Operators close and open a roll gripper with a short lever, and this is the piece in their palm. It goes on the end of a steel rod. Taking the grip's lower end as zero, the rod has an M10 thread for the first 20 mm, then a 7.5 mm point whose tip, a 119° cone with a 3 mm flat, ends 27.6 mm in. The grip has to be pulled up hard against that tip so it can't unscrew, yet come off for service.

Below it, a 68 mm finger disc is lifted toward the hand; leave that space free by not going below zero. The lever folds close to other parts, so stay within 24 mm diameter and 55 mm length.

Expect a 250 N sideways pull at mid-length, wet hands, cleaning water and cold rooms. We make 60 a year and won't pay for a mould.

Without a mould, turning from rod is the cheap way, and black acetal turns cleanly, takes up almost no water and isn't cold to hold.

The grip is 48 mm long. It swells from 16 mm at the root to 20 mm, so the hand doesn't slide off, and its end is rounded to 6 mm. The root still has 3 mm of wall round the thread.

The M10 thread is 23 mm deep, and the rod's thread fills the first 20 mm. A 250 N pull at mid-length acts 14 mm from the middle of those 20 mm and gives about 6.5 MPa at its edge, which is low for acetal.

Beyond the thread an 8.5 mm drilled hole runs to 26 mm and ends in the drill's own cone. The rod's tip seats there when the grip is screwed tight, and that keeps the thread under tension. It needs no glue or cross pin, so the grip still unscrews for service.

The part in CadQuery (millimetres):

```python
"""Lever grip."""

import cadquery as cq

M10 = 10
GRIP_L = 48
GRIP_ROOT_D = 16
GRIP_D = 20
GRIP_TAP = 23
GRIP_CORE = 8.5
GRIP_HOLE = 26
GRIP_CONE = 2.5


def outline(corners):
    """A sketch through corners (x, y) or (x, y, radius)."""
    points = [c[:2] for c in corners]
    sketch = cq.Sketch().polygon(points + points[:1])
    for x, y, radius in (c for c in corners if len(c) == 3):
        corner = cq.selectors.NearestToPointSelector((x, y, 0))
        sketch = sketch.reset().vertices(corner).fillet(radius)
    return sketch.reset()


def grip_profile():
    return [
        (M10 / 2, 0),
        (GRIP_ROOT_D / 2, 0, 1.5),
        (GRIP_D / 2, GRIP_L / 2, 100),
        (GRIP_D / 2, GRIP_L, 6),
        (0, GRIP_L),
        (0, GRIP_HOLE + GRIP_CONE),
        (GRIP_CORE / 2, GRIP_HOLE),
        (GRIP_CORE / 2, GRIP_TAP),
        (M10 / 2, GRIP_TAP),
    ]


profile = grip_profile()

result = (
    cq.Workplane("XZ")
    .placeSketch(outline(profile))
    .revolve(360, (0, 0, 0), (0, 1, 0))
)
```
